A soft lithium pack lies on the floor plate of a small robot, and the nearest bolt end stands 15 mm from it. Something rigid must keep each end of the pack in place. The same part serves both ends; two are needed a year.

Measured from the pack's centre, in mm:
- Pack 50 long, 24 wide, 13 high, 28 g. A strap 10 wide round its middle holds it down.
- Its wires leave one long side 11.3 from the centre, towards one end.
- Floor plate 1.6 thick, with slots 8.3 × 2.3, long side along the pack, centred 19.3 towards each end and 13.3 to each side. Nothing may stand below the plate.
- A servo lies 14.9 to one side.
- Beyond the end nearer the wires, a brass screw block 6 high stands on the plate, its near face 28 from the centre.
- Deck 17.8 above the plate.
- When the robot hits a wall, the pack pushes endwise with up to 1.5 N.
- The pack must not be pinched or scratched.

A pouch cell needs support over a broad face, with no sharp edge against it. I make a U-shaped cup that takes the pack's end and nearly 12 mm of each side, with 0.3 mm of play. The sides stop 2 mm short of the wires' line.

The walls are 2 mm thick. That puts the outside 14.3 mm from the pack's centreline and leaves 0.6 mm to the servo. The back of the end wall comes to 27.3 mm from the pack's centre, 0.7 mm short of the brass block. At 11 mm high, the cup holds most of the pack's height and stays below its top. The rims are chamfered and the free ends rounded.

Two tongues, 8 by 2 mm and 1.6 mm long, are glued into the floor's slots and end flush underneath. They take the shear: 1.5 N over 30 mm² is next to nothing, so handling sets the thickness. PA12 powder printing forms cup and tongues in one piece without a mould, and the nylon insulates.

CAD program (OpenSCAD, mm):

```openscad
// Battery stop. A rigid cup round one end of the battery, with two tenons in the floor; origin at the foot of its inner face

$fn = 96;
eps = 0.01;

LEAD_IN = 0.3;
LAMINATE = 1.6;
PANEL_PLAY = 0.3;
ROUTER_R = 0.8;
TAB_LEAD_IN = 0.4;
BATTERY_W = 24;
STOP_T = 2;
STOP_H = 11;
STOP_CHEEK = 12;
STOP_TENON = 8;
STOP_Y = BATTERY_W / 2 + PANEL_PLAY;

// Extrudes a convex profile, with a chamfer c round its top
module chamfered(h, c) {
    hull() {
        linear_extrude(h - c) children();
        linear_extrude(h) offset(delta = -c) children();
    }
}

// Rounded outer corner, where a cheek meets the end wall
module corner() {
    translate([0, STOP_Y])
        intersection() {
            circle(STOP_T);
            square(2 * STOP_T);
        }
}

module wall() {
    hull() {
        corner();
        mirror([0, 1]) corner();
    }
}

module cheek() {
    hull() {
        corner();
        for (y = [STOP_Y + ROUTER_R, STOP_Y + STOP_T - ROUTER_R])
            translate([-STOP_CHEEK + ROUTER_R, y]) circle(ROUTER_R);
    }
}

module tenon() {
    hull()
        for (side = [-1, 1])
            translate([-STOP_CHEEK / 2 + side * (STOP_TENON - STOP_T) / 2, STOP_Y + STOP_T / 2])
                circle(STOP_T / 2);
}

union() {
    chamfered(STOP_H, TAB_LEAD_IN) wall();
    for (m = [0, 1])
        mirror([0, m, 0]) {
            chamfered(STOP_H, TAB_LEAD_IN) cheek();
            translate([0, 0, eps])
                mirror([0, 0, 1])
                    chamfered(LAMINATE + eps, LEAD_IN) tenon();
        }
}
```
